- Carries the press force of a robot-borne clinching tong from its drive round the panel's edge to the die: 54 kN along the tool axis, two million times.
- Datum: the tool axis and the middle of the drive's keyway. "Ahead" is toward the die.
- Drive: flat underside 48 below the axis, 90 wide; cross keyway 12 wide, 11.5 deep; M10 screws 16 behind and 25 ahead, 29 either side of the middle; slot for a 10 mm dowel 28 ahead.
- Die: backing face 336 ahead; M5 screw 18 below the axis, 4 mm dowels 9.5 and 26.5 below.
- Robot bracket, both sides: faces 49 apart; four M12 on 50 × 22, centred 22 ahead and 118 below; 8 mm dowels 70 apart.
- Equipment brackets, both sides: M8 screws 25 behind, at 184, 255 and 326 below.
- Spare seat for the robot bracket, both sides: the same faces and holes, centred 28 ahead and 498 below.
- Eye bolts for lifting, both sides: M10, 6 and 457 ahead, 307 below.
- Type plate, on the left as one looks toward the die: two M3 screws 72 apart, centred 223 ahead and 296 below.
- Throat: 250 clear below the axis. Later orders will change it.
- 100 a year.

Since the throat will change between orders, I cut the frame from plate and need no pattern. It is 42CrMo4, quenched and tempered to 900 N/mm², flame-cut and then milled. At this thickness the standard promises only 800, so the order must ask for 900.

The drive's screws stand 29 mm off the middle, so the head under them keeps the full 76.2 mm. The rest is milled to 50 or less, which saves about 37 kg: 0.18 m² × 0.026 m × 7,850.

A key left standing across the seat takes the thrust: 54,000 ÷ (12 × 76) = 59 N/mm² in shear. Grooves at its roots let the drive sit flat.

The die leg narrows toward its tip to get into tight flanges. At 22 mm below the axis it still measures about 35 × 41, for 121 N/mm² in bending. Radii of 45 and 20 ease the throat's lower corners. The beam below is 272 deep, so two 80 mm windows can lighten it.

The bracket faces are milled 0.5 deep, to give clean pads 49 apart.

The model, in FreeCAD:

```python
"""C-frame.

x runs along the tool axis toward the die, z up; the origin is the frame's lower rear corner, in its mid plane.
The brief's datum, the tool axis over the middle of the keyway, lies at x = 42, z = 522.
"""

import math

import FreeCAD as App
import Part
from FreeCAD import Vector

FRONT = Vector(1, 0, 0)
DOWN = Vector(0, 0, -1)
BOX_SIDE = Vector(0, -1, 0)
SIDES = (-1, 1)
COARSE = {3: 0.5, 4: 0.7, 5: 0.8, 6: 1, 8: 1.25, 10: 1.5, 12: 1.75, 14: 2}  # ISO 261 pitches
SPIGOT_PLAY = 0.04  # off the shaft, in a pilot or key
GRIP = 0.02
LEAD_IN = 0.5


class Holes:
    """Like holes: how they are made, their size and depth, the way that the tool goes, and their mouths."""

    def __init__(self, kind, d, depth, along, at, through=False):
        self.kind = kind  # drill, flat (a counterbore), ream, bore or tap
        self.d = d
        self.depth = depth
        self.along = along
        self.at = at
        self.through = through

    @property
    def pitch(self):
        return COARSE[self.d]

    @property
    def core(self):
        return round(self.d - self.pitch + 0.001, 1)

    @property
    def drilled(self):
        """Depth of the drilled hole: three pitches past a blind thread."""
        return self.depth + 3 * self.pitch if self.kind == "tap" and not self.through else self.depth


def span(size):
    return (-size / 2, size / 2)


def corners(a, b, centre=(0, 0)):
    return [(centre[0] + i * a, centre[1] + j * b) for i in SIDES for j in SIDES]


def on_y(y, places):
    return [(x, y, z) for x, z in places]


def on_z(z, places):
    return [(x, y, z) for x, y in places]


def both_halves(half):
    """An outline that is symmetric about its second axis, from the corners of one half."""
    return half + [(-p[0], *p[1:]) for p in reversed(half)]


AXIS_Z, THROAT = 522, 250
FRAME_T, FRAME_L, FRAME_CORNER = 50, 540, 30
HEAD_T, HEAD_L, HEAD_Z = 76.2, 100, 440  # the head under the drive keeps the plate's full thickness
SEAT_DROP = 48  # drive seat below the tool axis
SEAT_Z, FLOOR_Z = AXIS_Z - SEAT_DROP, AXIS_Z - THROAT
KEY_X, KEY_W, KEY_H, KEY_RELIEF = 42, 12, 11, 3.97
DIE_SEAT_X, LEG_X, TIP_Z, TAPER_Z, TIP_T = 378, 382, 528, 473, 20
FRAME_BACK = [(0, SEAT_Z), (0, FRAME_CORNER), (FRAME_CORNER, 0), (418, 0, 40), (FRAME_L, 116, 40), (FRAME_L, 299, 40), (402, TIP_Z, 25)]
FRAME_THROAT = [(DIE_SEAT_X, TIP_Z), (DIE_SEAT_X, TAPER_Z), (LEG_X, 466, 10), (LEG_X, FLOOR_Z, 20), (153, FLOOR_Z, 45), (HEAD_L, 427, 20), (HEAD_L, SEAT_Z)]
FRAME_WINDOWS = Holes("flat", 80, FRAME_T, BOX_SIDE, on_y(FRAME_T / 2, [(195, 105), (345, 105)]), through=True)
PAD_DEPTH, PAD_Z, SPARE_PAD, SPARE_PAD_R = 0.5, 360, (167, 78), 15
PAD_Y = FRAME_T / 2 - PAD_DEPTH
PAD, SPARE = (64, 404), (70, 24)  # middles of the bracket's screw pattern and of its spare
PAD_PITCH, PAD_DOWEL_PITCH, PAD_DOWEL = (50, 22), 70, 8
EYES, EYE_THREAD = [(48, 215), (499, 215)], 10
BRACKET_SCREWS = [(17, z) for z in (196, 267, 338)]
CLAMP_POINTS, CLAMP_PAD_D = [(464, 298), (270, 98), (72, 296)], 124  # for the studs of the zero-point fixture
SPARE_TAPS = corners(60, 22, (265, 175))
TYPE_PLATE_AT = (265, 226)
TYPE_PLATE_PITCH = 72
DRIVE_SCREWS = [(x, side * 29) for x in (26, 67) for side in SIDES]
DRIVE_DOWEL, DRIVE_DOWEL_X, DRIVE_DOWEL_PROUD = (10, 24), 70, 10  # the key sets the drive along the tool axis, this dowel across it
DIE_SCREW_Z, DIE_DOWELS_Z, DIE_DOWEL = -18, (-9.5, -26.5), 4  # from the tool axis


def pad_screws(middle):
    return corners(PAD_PITCH[0] / 2, PAD_PITCH[1] / 2, middle)


def pad_dowels(middle):
    return [(middle[0] + side * PAD_DOWEL_PITCH / 2, middle[1]) for side in SIDES]


TYPE_PLATE_SCREWS = [(TYPE_PLATE_AT[0] + side * TYPE_PLATE_PITCH / 2, TYPE_PLATE_AT[1]) for side in SIDES]
PAD_PINS = [Holes("ream", PAD_DOWEL - GRIP, 2 * PAD_Y, BOX_SIDE, on_y(PAD_Y, pad_dowels(middle)), through=True) for middle in (PAD, SPARE)]
FRAME_HOLES = [
    Holes("tap", 12, 2 * PAD_Y, BOX_SIDE, on_y(PAD_Y, pad_screws(PAD) + pad_screws(SPARE)), through=True),
    Holes("tap", EYE_THREAD, FRAME_T, BOX_SIDE, on_y(FRAME_T / 2, EYES), through=True),
    Holes("tap", 8, FRAME_T, BOX_SIDE, on_y(FRAME_T / 2, BRACKET_SCREWS), through=True),
    Holes("flat", 25, 3, BOX_SIDE, on_y(FRAME_T / 2, CLAMP_POINTS)),
    Holes("tap", 8, 16, BOX_SIDE, on_y(FRAME_T / 2 - 3, CLAMP_POINTS)),
    Holes("tap", 4, 8, BOX_SIDE, on_y(FRAME_T / 2, SPARE_TAPS)),
    Holes("tap", 3, 7, BOX_SIDE, on_y(FRAME_T / 2, TYPE_PLATE_SCREWS)),
    Holes("tap", 10, 21, DOWN, on_z(SEAT_Z, DRIVE_SCREWS)),
]
DRIVE_PIN = Holes("ream", DRIVE_DOWEL[0] - GRIP, DRIVE_DOWEL[1] - DRIVE_DOWEL_PROUD + 1, DOWN, [(DRIVE_DOWEL_X, 0, SEAT_Z)])
DIE_SEAT_HOLES = [
    Holes("tap", 5, 12, FRONT, [(DIE_SEAT_X, 0, AXIS_Z + DIE_SCREW_Z)]),
    Holes("ream", DIE_DOWEL - GRIP, 11, FRONT, [(DIE_SEAT_X, 0, AXIS_Z + z) for z in DIE_DOWELS_Z]),
]


def outline(points, y):
    """A face at y through corners (x, z) or (x, z, radius)."""
    path = []
    for k, (x, z, *radius) in enumerate(points):
        here = Vector(x, y, z)
        if not radius:
            path.append([here])
            continue
        r = radius[0]
        before, after = [(Vector(p[0], y, p[1]) - here).normalize() for p in (points[k - 1], points[(k + 1) % len(points)])]
        angle = before.getAngle(after) / 2
        reach = r / math.tan(angle)
        middle = here + (before + after).normalize() * (r / math.sin(angle) - r)
        path.append([here + before * reach, middle, here + after * reach])
    edges = []
    for k, corner in enumerate(path):
        edges.append(Part.LineSegment(path[k - 1][-1], corner[0]).toShape())
        if len(corner) == 3:
            edges.append(Part.Arc(*corner).toShape())
    return Part.Face(Part.Wire(edges))


def across(points, y0, y1):
    """An outline in x and z, extruded from y0 to y1."""
    return outline(points, y0).extrude(Vector(0, y1 - y0, 0))


def block(xs, ys, zs):
    return Part.makeBox(*(abs(b - a) for a, b in (xs, ys, zs)), Vector(min(xs), min(ys), min(zs)))


def rod(at, along, d, length):
    return Part.makeCylinder(d / 2, length, Vector(*at), along)


def slot(x, z, length, width, y0, y1):
    """An upright slot about (x, z), from y0 to y1."""
    r, h = width / 2, (length - width) / 2
    a, b = Vector(x - r, y0, z + h), Vector(x + r, y0, z + h)
    c, d = Vector(x + r, y0, z - h), Vector(x - r, y0, z - h)
    edges = [
        Part.Arc(a, Vector(x, y0, z + h + r), b).toShape(),
        Part.LineSegment(b, c).toShape(),
        Part.Arc(c, Vector(x, y0, z - h - r), d).toShape(),
        Part.LineSegment(d, a).toShape(),
    ]
    return Part.Face(Part.Wire(edges)).extrude(Vector(0, y1 - y0, 0))


def drill(shape, table):
    for holes in table:
        over = 0.01 if holes.through else 0
        shape = shape.cut([rod(mouth, holes.along, holes.d, holes.depth + over) for mouth in holes.at])
        if holes.drilled > holes.depth:
            shape = shape.cut([rod(mouth, holes.along, holes.core, holes.drilled) for mouth in holes.at])
    return shape


half, key = FRAME_T / 2, (KEY_W - SPIGOT_PLAY) / 2
frame = across(FRAME_BACK + FRAME_THROAT, *span(HEAD_T))
frame = frame.fuse(across([(KEY_X + u, z) for u, z in both_halves([(key, SEAT_Z), (key, SEAT_Z + KEY_H - LEAD_IN), (key - LEAD_IN, SEAT_Z + KEY_H)])], *span(HEAD_T))).removeSplitter()
for side in SIDES:
    frame = frame.cut(block((0, FRAME_L), (side * half, side * HEAD_T), (0, HEAD_Z)))
    frame = frame.cut(block((DIE_SEAT_X, FRAME_L), (side * half, side * HEAD_T), (0, TIP_Z)))
    taper = [Vector(DIE_SEAT_X, y, z) for y, z in ((side * half, TAPER_Z), (side * half, TIP_Z), (side * TIP_T / 2, TIP_Z))]
    frame = frame.cut(Part.Face(Part.makePolygon(taper + taper[:1])).extrude(Vector(FRAME_L - DIE_SEAT_X, 0, 0)))
    frame = frame.cut(block((0, SPARE_PAD[0]), (side * PAD_Y, side * half), (PAD_Z, HEAD_Z)))
    frame = frame.cut(across([(0, 0), (SPARE_PAD[0], 0), (*SPARE_PAD, SPARE_PAD_R), (0, SPARE_PAD[1])], side * PAD_Y, side * half))
    frame = frame.cut(slot(KEY_X + side * (key + KEY_RELIEF / 2), SEAT_Z + 1, KEY_RELIEF + 2, KEY_RELIEF, *span(HEAD_T)))
    frame = frame.removeSplitter()
for x, z in CLAMP_POINTS[:2]:
    frame = frame.cut(rod((x, half, z), BOX_SIDE, CLAMP_PAD_D, PAD_DEPTH))
frame = drill(frame, [FRAME_WINDOWS, DRIVE_PIN] + PAD_PINS + FRAME_HOLES + DIE_SEAT_HOLES)

result = frame.removeSplitter()
Part.show(result)
```
